Design the outer upright, on the right seen from the front, of a small framed door that hangs from a track and slides sideways. Depths are from the door's front face, heights from its foot.

- Two crosspieces, 18 mm thick and 40 high, meet its inner edge at foot and top; their outer edges are 321 mm apart. Their tongues are 9.5 mm long and lie at depths 8 to 14.
- Between them a 6 mm panel enters 9.2 mm, at the same depth.
- A steel hanger strap, 26 mm wide and 3 thick, lies on the front. Its holes for 3.5 mm screws are at heights 252.6 and 283.6, on the upright's centre line.
- A fixed guide fin, 4 mm thick, centred at depth 9, reaches 4 mm above the foot. The door slides along it.
- Drawer fronts are 4 mm behind the door.
- The hanger may carry 150 N.
- 400 a year, with visible grain.

Spruce, 40 x 18 mm and 321 long, makes the upright flush with the crosspieces and leaves 7 mm beside the strap. The grain runs upright.

One groove in the inner edge, 6.2 mm wide and 10 deep, takes both tongues and panel. It runs the full height, so it can be moulded into the stock before crosscutting, with no stopped mortises.

Across the foot the router cuts a slot 5 mm wide and 6 deep. The fin has 0.5 mm each side, which keeps the door well short of the drawers, and 2 mm above it.

The strap's two pilots are 2.3 mm across and 14 deep, so screws 16 mm long hold 13 mm of wood and don't break through behind. At 150 N each screw carries 75 N, which presses on the wood with 75 / (3.5 x 13) = 1.6 MPa.

The part in CadQuery (millimetres):

```python
"""Right outer stile; origin on the front face, at mid-width and mid-height, so the foot is at z = -160.5."""

import cadquery as cq

FIT = 0.2
TONGUE = 6  # thickness of the crosspieces' tongues and the panel
GROOVE = TONGUE + FIT
PILOT = {3: 2, 3.5: 2.3, 4: 2.6}  # by wood screw size
CASE_Z = 325
LOWER_H = 63
SILL_Z = CASE_Z + LOWER_H
TRACK_H = 22.225
TRACK_Z = 727
TREAD_D = 21
AXLE_Z = TRACK_Z + (TRACK_H + TREAD_D) / 2
STRAP_SCREW_DROP = (75, 106)
DOOR_H = 321
DOOR_T = 18
DOOR_FRAME = 40
RECESS = 8
DOOR_FLOAT = 2
DOOR_Z = SILL_Z + DOOR_FLOAT + DOOR_H / 2
TENON_L = 10
GUIDE_GROOVE = 5
GUIDE_DEPTH = 6

edge, top = -DOOR_FRAME / 2, DOOR_H / 2

panel_groove = (
    cq.Workplane("XY")
    .box(TENON_L, GROOVE, DOOR_H, centered=(False, False, True))
    .translate((edge, RECESS, 0))
)
guide_groove = (
    cq.Workplane("XY")
    .box(DOOR_FRAME, GUIDE_GROOVE, GUIDE_DEPTH, centered=(True, True, False))
    .translate((0, DOOR_T / 2, -top))
)

stile = (
    cq.Workplane("XY")
    .box(DOOR_FRAME, DOOR_T, DOOR_H, centered=(True, False, True))
    .cut(panel_groove)
    .cut(guide_groove)
    .copyWorkplane(cq.Workplane("XZ"))
    .pushPoints([(0, AXLE_Z - DOOR_Z - drop) for drop in STRAP_SCREW_DROP])
    .hole(PILOT[3.5], 14)
)

result = stile
```
